In a robot's wrist, a small motor drives a greased reducer directly. Between the two, something must hold the shaft's lower bearing and keep the grease out of the motor.

Datum: a shoulder in the aluminium motor housing, z upward to the motor.

- Below the shoulder the housing's bore is 70 mm; above it, 50 mm.
- The reducer's body ends at z −8. Its hub, 21 mm across, turns up to z −3.
- The shaft is 10 mm thick from z −3 to z 7.5, where its own shoulder begins.
- Bearing 10 x 19 x 5 against that shoulder; lip seal 10 x 18 x 4 below it.
- The winding starts at z 6 and is open to 36 mm. The rotor, 33.8 mm across, starts at z 9.
- 6,000 rpm, light radial load.
- 300 a year.

All the neighbours are round and share one axis, so this is a lathe part. 6061 matches an aluminium housing in thermal growth and cuts quickly.

A disc 7.5 mm thick fills the 70 mm bore with 0.04 mm of play and rests on the housing's shoulder, 0.5 mm clear of the reducer. Retaining compound round its rim holds it there and keeps the grease from creeping past. From the disc a 30 mm hub rises to z 7.5. It passes inside the winding with 3 mm to spare and ends 1.5 mm below the rotor. So the bearing's upper end lies inside the winding, which saves 1.5 mm of length.

The bearing goes in from above and the seal from below. A lip 1 mm thick, bored 16.5 mm, parts them. Below the seal a 24 mm recess clears the turning hub by 1.5 mm all round.

The bearing's bore and the rim can be turned in one clamping, which keeps the shaft true to the housing. The bearing has 0.02 mm of play for retaining compound, so a light wall is not strained by a press fit.

The part in FreeCAD (millimetres):

```python
"""Bearing plate. Levels count upward from the wrist's centre, which lies 52 mm above the housing's shoulder."""

import FreeCAD as App
import Part
from FreeCAD import Vector

SLIP = 0.04  # off a pilot, for its fit in an H7 seat
BOND = 0.02  # play round a small bearing ring that is set in retaining compound
END_PLAY = 0.5  # behind the shaft's upper bearing; also from this plate to the reducer's body, and from the seal to its hub
R6_BODY = 70
R6_TOP = -60
WAVE_SEAT = -55
WAVE_HUB = 21
SHAFT_BEARING, LOW_BEARING_Z, PLATE_6_TOP = (10, 19, 5), -49.5, -52  # 6800
SHAFT_SEAL = (10, 18, 4)  # keeps the grease from winding, brake and encoder


def stepped(*steps, edge=0.5, bore=False):
    """A profile from steps (diameter, from, to), with its outer corners chamfered."""
    points, sense = [], -1 if bore else 1
    for k, (d, start, end) in enumerate(steps):
        before, after = (steps[j][0] if 0 <= j < len(steps) else None for j in (k - 1, k + 1))
        free = [other is None or (d - other) * sense > 2 * edge for other in (before, after)]
        points += [(d - 2 * edge * sense, start), (d, start + edge)] if free[0] else [(d, start)]
        points += [(d, end - edge), (d - 2 * edge * sense, end)] if free[1] else [(d, end)]
    return points


LOW_BEARING_TOP = LOW_BEARING_Z + SHAFT_BEARING[2]
RING_SEAT = SHAFT_BEARING[1] + BOND
PLATE_6_UNDER, SHAFT_SEAL_Z = R6_TOP + END_PLAY, WAVE_SEAT + END_PLAY

outside = stepped((R6_BODY - SLIP, PLATE_6_UNDER, PLATE_6_TOP), (30, PLATE_6_TOP, LOW_BEARING_TOP))
bore = stepped((WAVE_HUB + 3, PLATE_6_UNDER, SHAFT_SEAL_Z), (SHAFT_SEAL[1], SHAFT_SEAL_Z, SHAFT_SEAL_Z + SHAFT_SEAL[2]),
               (16.5, SHAFT_SEAL_Z + SHAFT_SEAL[2], LOW_BEARING_Z), (RING_SEAT, LOW_BEARING_Z, LOW_BEARING_TOP), edge=0.3, bore=True)

points = [Vector(d / 2, 0, level) for d, level in outside + bore[::-1]]
profile = Part.Face(Part.makePolygon(points + points[:1]))
plate = profile.revolve(Vector(0, 0, 0), Vector(0, 0, 1), 360)

result = plate
Part.show(result)
```
